Behind each wheel of a patrol robot, a drive sleeve passes through an upright slot in the chassis side and moves with the suspension; this part keeps spray and grit out of that slot. From the axle's centre at rest, the slot is 89 mm wide, 121 mm high and centred 8 mm higher. The sleeve travels 14 mm up and 8 down, and 10 mm further up on hard bumps. Its 86 mm flange has an outer face 1 mm outside the chassis skin, with four M5 screws on a 76 mm circle at 45 degrees. The part must pass over the sleeve's outer head, 80 mm round with four flats 66 mm apart that face those screws. A trim plate begins 53 mm from the axle's centre. 240 are needed a year.

The simplest cover is a plate that rides with the sleeve and slides past the slot without touching. I cut it from 1 mm aluminium sheet and powder coat it. The sleeve's own four screws clamp it to the flange, so it runs 1 mm clear of the chassis skin.

It is an oblong, 104 mm wide, which stays 1 mm off the trim plate, and 152 mm high. I centre it 5 mm above the axle because the travel is uneven. It then overlaps the slot's edge by at least 4.5 mm both at 14 mm up and at 8 mm down. On the hardest bumps a gap of up to 5.5 mm opens at the bottom for a moment, which I accept.

The middle hole copies the sleeve's head with 0.5 mm of room, flats included. A plain round hole that passed the head would break into the screw holes.

The part in CadQuery (millimetres):

```python
"""Dust shield."""

from math import cos, radians, sin
import cadquery as cq

CLEAR = {3: 3.4, 4: 4.5, 5: 5.5, 6: 6.6, 8: 9}  # clearance holes, ISO 273
MOTOR_FLANGE = (80, 8)
SLEEVE_PCD = 76
SLEEVE_HEAD = (66, 10)
SHIELD, SHIELD_RISE = (104, 152, 1), 5


def ring_of(pcd, count, start=45):
    return [(pcd / 2 * cos(radians(start + k * 360 / count)), pcd / 2 * sin(radians(start + k * 360 / count))) for k in range(count)]


HUB_FLANGE_R = MOTOR_FLANGE[0] / 2
SLEEVE_SCREWS = ring_of(SLEEVE_PCD, 4)


def sleeve_head(thickness, grow=0.0):
    """The outer flange; its flats let a key through to the screws of the inner one."""
    across_flats = SLEEVE_HEAD[0] + 2 * grow
    flats = (
        cq.Workplane("XY")
        .rect(across_flats, across_flats)
        .extrude(thickness)
        .rotate((0, 0, 0), (0, 0, 1), 45)
    )
    return cq.Workplane("XY").circle(HUB_FLANGE_R + grow).extrude(thickness).intersect(flats)


def make_dust_shield():
    screw_holes = cq.Workplane("XY").pushPoints(SLEEVE_SCREWS).circle(CLEAR[5] / 2).extrude(SHIELD[2])
    return (
        cq.Workplane("XY", origin=(0, SHIELD_RISE, 0))
        .slot2D(SHIELD[1], SHIELD[0], 90)
        .extrude(SHIELD[2])
        .cut(sleeve_head(SHIELD[2], 0.5))
        .cut(screw_holes)
    )


result = make_dust_shield()
```
